Two of these hold a 6 kg battery down in a tracked robot. Datum: the pack's middle and the tray floor that both stand on.

The pack is 150 mm wide here and 85 high, with its top edges chamfered by 3 mm, and rests on a foam mat, 6 mm thick, which should end up squeezed to 4. M5 studs rise from the hull 94 mm either side of the middle; allow for a millimetre of error in their places. The nuts have 11.8 mm flanges.

Each strap crosses the pack centred 64 mm from its mid-length. The carrying handle ends at 45 mm and the power plug starts at 106, so stay between them. When the robot drops off a kerb the pack is thrown about with 7 g. Dry inside, up to 60 °C. It comes off for every battery change. 50 a year.

At 7 g the pack pulls with 6 x 7 x 9.81, about 410 N, or 205 N per strap. Spread over the 151 mm span, that is 3.9 N m. A strip 30 mm wide and 3 thick then sees 86 MPa, well inside 5052-H32, which also folds without cracking. Thirty millimetres leaves 4 mm to the handle.

The shape is a hat with four bends, made from one laser-cut strip. Its inside is 151 mm wide, half a millimetre clear of the pack each side. It is 89 mm high: 85 for the pack and 4 for the squeezed mat. Tightening the nuts brings the feet down on the tray, so the squeeze is always the same and cannot be overdone.

The feet reach 25 mm beyond the legs, which keeps the nut's flange clear of the bend. Their 7.5 mm holes allow 1.25 mm of stud error, and the flange still covers them.

The model, in OpenSCAD:

```openscad
// Battery strap.

$fn = 96;

SIDES = [-1, 1];
SHELL_T = 3;
BELLY_Z = 74;
FLOOR_Z = BELLY_Z + SHELL_T;
BATTERY = [360, 150, 85];
MAT_T = 6;
TRAY_T = 2;
STRAP_W = 30;
STRAP_T = 3;
STRAP_FOOT = 26;
BATTERY_PLAY = 0.5;
STRAP_STUD = 94;
BATTERY_Z = FLOOR_Z + TRAY_T + MAT_T * 2 / 3;  // the straps squeeze the mat
BATTERY_TOP = BATTERY_Z + BATTERY[2];
WELD_STUD_HOLE = 7.5;

STRAP_HALF = BATTERY[1] / 2 + BATTERY_PLAY;
STRAP_FLANGE = STRAP_FOOT + TRAY_T;
STRAP_HEIGHT = BATTERY_TOP - FLOOR_Z - TRAY_T;

eps = 1;

// The underside of a hat section.
function hat(half, foot, height) = [
    [-half - foot, 0], [-half, 0], [-half, height],
    [half, height], [half, 0], [half + foot, 0]
];

// The space under a hat section, with rounded bends; it runs on past the feet.
module under_hat(half, foot, height, thickness, radius) {
    run = 20;
    end = half + foot + run;
    offset(r = radius) offset(delta = -radius)
        offset(r = -radius - thickness) offset(delta = radius + thickness)
            polygon(concat(hat(half, foot + run, height), [[end, -run], [-end, -run]]));
}

// The section of sheet bent to a hat, with its inner bends at the given radius.
module hat_section(half, foot, height, thickness, radius) {
    intersection() {
        difference() {
            offset(r = thickness) under_hat(half, foot, height, thickness, radius);
            under_hat(half, foot, height, thickness, radius);
        }
        translate([-half - foot, -eps])
            square([2 * (half + foot), height + thickness + 2 * eps]);
    }
}

module strap() {
    difference() {
        rotate([90, 0, 0])
            linear_extrude(STRAP_W, center = true)
                hat_section(STRAP_HALF, STRAP_FLANGE, STRAP_HEIGHT, STRAP_T, STRAP_T);
        for (side = SIDES)
            translate([side * STRAP_STUD, 0, -eps])
                cylinder(d = WELD_STUD_HOLE, h = STRAP_T + 2 * eps);
    }
}

strap();
```
